Everything a robot carries is bolted to this part, and users change it often. Its outer face follows ISO 9409-1-40-4-M6: 50 mm h8 outside, 25 mm H7 recess, four M6 on a 40 mm circle and a 6 mm H7 pin hole on that circle, 45° from the threads.

Behind it is a reducer's output, parallel to that face and 8 mm from it. It has a 20 mm socket 3 mm deep, twelve M4 threads on 40 mm, starting 15° from the pin hole, and a 3 mm dowel standing 5 mm out at 15.5 mm radius, 26° anticlockwise from the pin hole as seen from the reducer. A screw on the axis behind must stay reachable, and grease there must stay in; a 12 mm rubber cap, 4 mm thick, is available.

Loads: 23 N m about the axis and 60 N m of tilt. Sweaty hands, indoor air. Yearly need: 50.

Two screw patterns share one 40 mm circle in only 8 mm of thickness. The standard's threads and pin hole take five places, so I use six of the reducer's twelve threads, in pairs between them. Their M4 heads sink 4.4 mm and stay below the face. By friction they hold about 6 × 5 kN × 0.15 × 20 mm = 90 N m, well over the 23 needed.

The M6 threads are worked often and are only 8 mm long, so aluminium would wear. I take 303 stainless: it turns well and needs no coating, which would upset the fits.

A 20 mm spigot, 2 mm high, centres the flange in the output. The dowel's hole is reamed 0.03 mm over, so that both go in together. Behind the 25 mm recess, which is 5 mm deep, a 12 mm bore gives a key its way to the screw and then holds the rubber cap. The face against the reducer is bedded in liquid gasket, or grease would creep round the spigot and out by the screw holes. It is turned first, then drilled, tapped and reamed. The outside is drawn at 49.98 mm, the middle of h8's 49.961 to 50 mm: with the spigot's clearance of 0.04 mm it would be 49.96 mm, 0.001 mm under the least that h8 allows.

The part in FreeCAD (millimetres):

```python
"""Tool flange."""

import math
import FreeCAD as App
import Part
from FreeCAD import Vector

FIT = 0.04  # clearance of a pilot, off the shaft
TOOL_FIT = 0.02  # the outside is turned this much under, to the middle of h8
PIN_SLIP = 0.03  # the hole that goes over a dowel is reamed this much over
CLEAR = {3: 3.4, 4: 4.5, 5: 5.5, 6: 6.6, 8: 9, 10: 11, 12: 14, 9.525: 10.5}


def ring(pcd, count, start=0.0, centre=(0, 0)):
    turns = [math.radians(start + 360 * k / count) for k in range(count)]
    return [(centre[0] + pcd / 2 * math.cos(t), centre[1] + pcd / 2 * math.sin(t)) for t in turns]


def polar(r, angle, centre=(0, 0)):
    return ring(2 * r, 1, angle, centre)[0]


OUT_BOLTS = (40, 12, 4)
SEALING_CAP = (12, 4)  # closes the way to a motor's shaft screw


def bolt_ring(bolts, centre=(0, 0)):
    return ring(bolts[0], bolts[1], 180 / bolts[1], centre)


TOOL_D, TOOL_T, TOOL_PCD, TOOL_RECESS, TOOL_PIN = 50, 8, 40, (25, 5), 6  # ISO 9409-1-40-4-M6
TOOL_SPIGOT, TOOL_DOWEL, TOOL_DOWEL_D = (20, 2), polar(15.5, 26), 3


def machine(part, table):
    """Cuts each row of a hole table into the part, from z = 0 up."""
    for name, points, d, depth in table:
        part = part.cut([Part.makeCylinder(d / 2, depth, Vector(x, y, 0)) for x, y in points])
    return part


def turned(profile):
    """A profile of (diameter, z), revolved about z."""
    points = [Vector(d / 2, 0, z) for d, z in profile]
    face = Part.Face(Part.makePolygon(points + points[:1]))
    return face.revolve(Vector(0, 0, 0), Vector(0, 0, 1), 360)


TOOL_BOLTS, TOOL_PIN_AT = ring(TOOL_PCD, 4, 45), [(TOOL_PCD / 2, 0)]
TOOL_SCREWS = [p for k, p in enumerate(bolt_ring(OUT_BOLTS)) if k in (2, 3, 5, 6, 8, 9)]  # in pairs between the standard holes
TOOL_SINK = 4.4
TOOL_PROFILE = (
    [(TOOL_D - TOOL_FIT - 1, 0), (TOOL_D - TOOL_FIT, 0.5), (TOOL_D - TOOL_FIT, TOOL_T), (TOOL_SPIGOT[0] - FIT, TOOL_T), (TOOL_SPIGOT[0] - FIT, TOOL_T + TOOL_SPIGOT[1] - 0.4),
     (TOOL_SPIGOT[0] - FIT - 0.8, TOOL_T + TOOL_SPIGOT[1])],
    [(TOOL_RECESS[0] + 1, 0), (TOOL_RECESS[0], 0.5), (TOOL_RECESS[0], TOOL_RECESS[1]), (SEALING_CAP[0], TOOL_RECESS[1]),
     (SEALING_CAP[0], TOOL_T + TOOL_SPIGOT[1])])
TOOL_HOLES = [
    ("tool threads", TOOL_BOLTS, 6, TOOL_T + 2),
    ("pin hole", TOOL_PIN_AT, TOOL_PIN, TOOL_T + 1),
    ("output dowel", [TOOL_DOWEL], TOOL_DOWEL_D + PIN_SLIP, TOOL_T + 1),
    ("output screws", TOOL_SCREWS, CLEAR[4], TOOL_T),
    ("output screw counterbores", TOOL_SCREWS, 7.6, TOOL_SINK),
]

part = turned(TOOL_PROFILE[0] + TOOL_PROFILE[1][::-1])
part = machine(part, TOOL_HOLES)

result = part.removeSplitter()
Part.show(result)
```
